- For a micro servo that works two opposed rods with a long throw. Either rod may take the whole load when the other goes slack.
- Rods: 0.7 mm wire, at 7, 9.5 or 12 mm on both sides of the axis.
- Load: 0.09 N m at stall. The stress should stay under 25 MPa, because slack in one rod brings jerks.
- It fits a shaft end with 20 spline teeth, 30° flanks, 3.9 mm over tips, 3.4 mm over roots and 2.7 mm long, and is held by an M1.6 x 3 screw in 2.8 mm of thread.
- Customers fit it by hand, outdoors, in any weather but rain.
- Quantity: 60,000 a year.

With one rod slack, the other pulls 90 / 12 = 7.5 N at the outer hole. At the hub's edge that makes 7.5 x 9.15 = 69 N mm. A parallel arm 3.2 mm wide and 0.9 mm thick would see 45 MPa, too much here.

So the arms taper. They leave the hub at its full 5.7 mm width and narrow to 3.2 mm at the tips. At the hub's edge they are still 5.1 mm wide: 69 / (0.9 x 5.1² / 6) = 18 MPa. The extra material lies where the bending is, and the tips stay slim.

The whole is 28 mm long, with 1.6 mm of material beyond each outer hole. Holes are 0.8 mm for free-turning wire.

It is injection moulded in PA6, which gives enough for a hand-pushed socket 0.003 mm tight on each flank. The 2.4 mm deep socket sits in a hub 3.3 mm high.

The part in FreeCAD (millimetres):

```python
"""Tapered horn."""

from math import acos, cos, pi, radians, sin, tan
import FreeCAD as App
import Part
from FreeCAD import Vector

DRAFT = 0.5
INSIDE_R = 0.2
DEDENDUM = 1.25  # in modules
BREAK = 0.05
SPLINE = (0.2, 20, -0.25, 3.9, 0.01)  # the shaft's spline: 20 teeth, 3.9 across
SPLINE_ANGLE = 30
HORN_HUB_D, HORN_H, HORN_T, HORN_ARM_W = 5.7, 3.3, 0.9, 3.2
HORN_SCREW_HOLE, HORN_LEAD_IN, LINK_HOLE, EJECTOR_D, MARK_DEPTH = 1.7, 0.3, 0.8, 2, 0.05
HORN_GRIP, HORN_GAP = 0.003, 0.02  # a thumb's push fit: tight on each flank of the spline, clear at tips and roots
LINK_RADII, EJECTOR_R = (7, 9.5, 12), 4.4
TAPERED_REACH = 14


def lean(height):
    """How far a drafted wall leans over that height."""
    return height * tan(radians(DRAFT))


def teeth(gear, angle, thinner=0, grow=0):
    """The outline of an involute spline with a tooth on +x; grow moves tips and roots outward."""
    module, count, shift, outside, backlash = gear
    pitch_r = module * count / 2
    base_r = pitch_r * cos(radians(angle))
    root_r, tip_r = pitch_r - module * (DEDENDUM - shift) + grow, outside / 2 + grow
    thick = module * (pi / 2 + 2 * shift * tan(radians(angle))) - backlash - thinner

    def involute(a):
        return tan(a) - a

    def at(r, side, turn=0):
        half = thick / (2 * pitch_r) + involute(radians(angle)) - involute(acos(min(base_r / r, 1)))
        return Vector(r * cos(turn + side * half), r * sin(turn + side * half), 0)

    middle_r = root_r + (tip_r - root_r) * 0.5 ** 1.4
    edges = []
    for k in range(count):
        turn = 2 * pi * k / count
        following = 2 * pi * (k + 1) / count
        edges += [
            Part.Arc(at(root_r, -1, turn), at(middle_r, -1, turn), at(tip_r, -1, turn)).toShape(),
            Part.Arc(at(tip_r, -1, turn), at(tip_r, 0, turn), at(tip_r, 1, turn)).toShape(),
            Part.Arc(at(tip_r, 1, turn), at(middle_r, 1, turn), at(root_r, 1, turn)).toShape(),
            Part.Arc(at(root_r, 1, turn), at(root_r, 0, turn + pi / count), at(root_r, -1, following)).toShape(),
        ]
    return Part.Face(Part.Wire(edges))


def horn(plan, holes, marks):
    """A flat arm or disc with a splined hub, link holes, and the marks of the ejector pins."""
    hub = Part.makeCone(HORN_HUB_D / 2, HORN_HUB_D / 2 - lean(HORN_H), HORN_H)
    rim = [e for e in hub.Edges if e.CenterOfMass.z > HORN_H - 0.01]
    hub = hub.makeFillet(INSIDE_R, rim)
    part = plan.extrude(Vector(0, 0, HORN_T)).fuse(hub).removeSplitter()

    # blend at the root of the hub, as far as the arms reach
    blend_r = HORN_HUB_D / 2 + INSIDE_R - BREAK
    blend = Part.makeCone(blend_r, blend_r - INSIDE_R, INSIDE_R, Vector(0, 0, HORN_T))
    blend = blend.common(plan.extrude(Vector(0, 0, HORN_H)))
    part = part.fuse(blend).removeSplitter()

    spline = teeth(SPLINE, SPLINE_ANGLE, thinner=2 * HORN_GRIP, grow=HORN_GAP)
    spline.translate(Vector(0, 0, HORN_T))
    part = part.cut(spline.extrude(Vector(0, 0, HORN_H - HORN_T)))
    part = part.cut(Part.makeCone(SPLINE[3] / 2 - HORN_LEAD_IN, SPLINE[3] / 2 + BREAK, HORN_LEAD_IN,
                                  Vector(0, 0, HORN_H - HORN_LEAD_IN)))

    part = part.cut(Part.makeCylinder(HORN_SCREW_HOLE / 2, HORN_T))
    for p in holes:
        part = part.cut(Part.makeCylinder(LINK_HOLE / 2, HORN_T, p))
    for p in marks:
        part = part.cut(Part.makeCylinder(EJECTOR_D / 2, MARK_DEPTH, p + Vector(0, 0, HORN_T - MARK_DEPTH)))
    return part.removeSplitter()


def spokes(radii, count, start=0):
    return [Vector(r * cos(radians(start + 360 * k / count)), r * sin(radians(start + 360 * k / count)), 0)
            for r in radii for k in range(count)]


big, small = HORN_HUB_D / 2, HORN_ARM_W / 2
tip = TAPERED_REACH - small
touch = acos((big - small) / tip)  # where the straight flanks touch hub and tip
root = Vector(big * cos(touch), big * sin(touch), 0)
end = Vector(tip + small * cos(touch), small * sin(touch), 0)
root_low, end_low = Vector(root.x, -root.y, 0), Vector(end.x, -end.y, 0)
plan = Part.Face(Part.Wire([
    Part.Arc(root_low * -1, Vector(0, big, 0), root).toShape(),
    Part.LineSegment(root, end).toShape(),
    Part.Arc(end, Vector(TAPERED_REACH, 0, 0), end_low).toShape(),
    Part.LineSegment(end_low, root_low).toShape(),
    Part.Arc(root_low, Vector(0, -big, 0), root * -1).toShape(),
    Part.LineSegment(root * -1, end * -1).toShape(),
    Part.Arc(end * -1, Vector(-TAPERED_REACH, 0, 0), end_low * -1).toShape(),
    Part.LineSegment(end_low * -1, root_low * -1).toShape(),
]))

result = horn(plan, spokes(LINK_RADII, 2), spokes([EJECTOR_R], 2))
Part.show(result)
```
